Sits between a servo's nylon horn and a plastic wheel rim, as a spacer and a hard, flat seat for the rim.

- Datum: the wheel's axis.
- Horn: flat face 19.6 mm across, flange 1.1 mm thick.
- Rim: flat face 18 mm across.
- One M2 screw on the axis clamps the three together.
- Two drive pins, 1.2 mm thick and 5 mm long, stand 7.4 mm to each side of the axis. They start flush with the back of the horn's flange, pass this part and enter blind holes 3 mm deep in the rim. They need at least 2.5 mm of grip there.
- Horn and rim locate the pins; this part must not.
- Four a year.

The pins decide the thickness. Of their 5 mm, 1.1 mm lies in the horn, and at most 3 mm can enter the rim. So the disc must be at least 0.9 mm thick, or the pins bottom. Above 1.4 mm they lose their grip. Sheet of 1.2 mm leaves 2.7 mm in the rim and 0.3 mm free at the bottom.

Stainless steel gives two soft plastics a hard face to clamp against, and needs no coating. A diameter of 20 mm backs the whole of both faces.

The disc is flat, so the laser cuts outline and holes in one go. The pin holes are 1.8 mm for 1.2 mm pins. That leaves 0.3 mm all round, and the disc can't fight the horn and rim over where the pins sit. The middle hole is 2.4 mm, which clears the M2 screw.

The part in OpenSCAD (millimetres):

```openscad
// Wheel disc. The steel disc between horn and rim.

$fn = 96;

disc_d = 20;
disc_t = 1.2;
disc_pin_hole = 1.8;  // clears the pins, which only the horn and the rim locate
m2_hole = 2.4;
horn_hole_r = 7.4;
drive_pins = [[-horn_hole_r, 0], [horn_hole_r, 0]];

module disc() {
    linear_extrude(disc_t)
        difference() {
            circle(d = disc_d);
            circle(d = m2_hole);
            for (p = drive_pins)
                translate(p) circle(d = disc_pin_hole);
        }
}

disc();
```
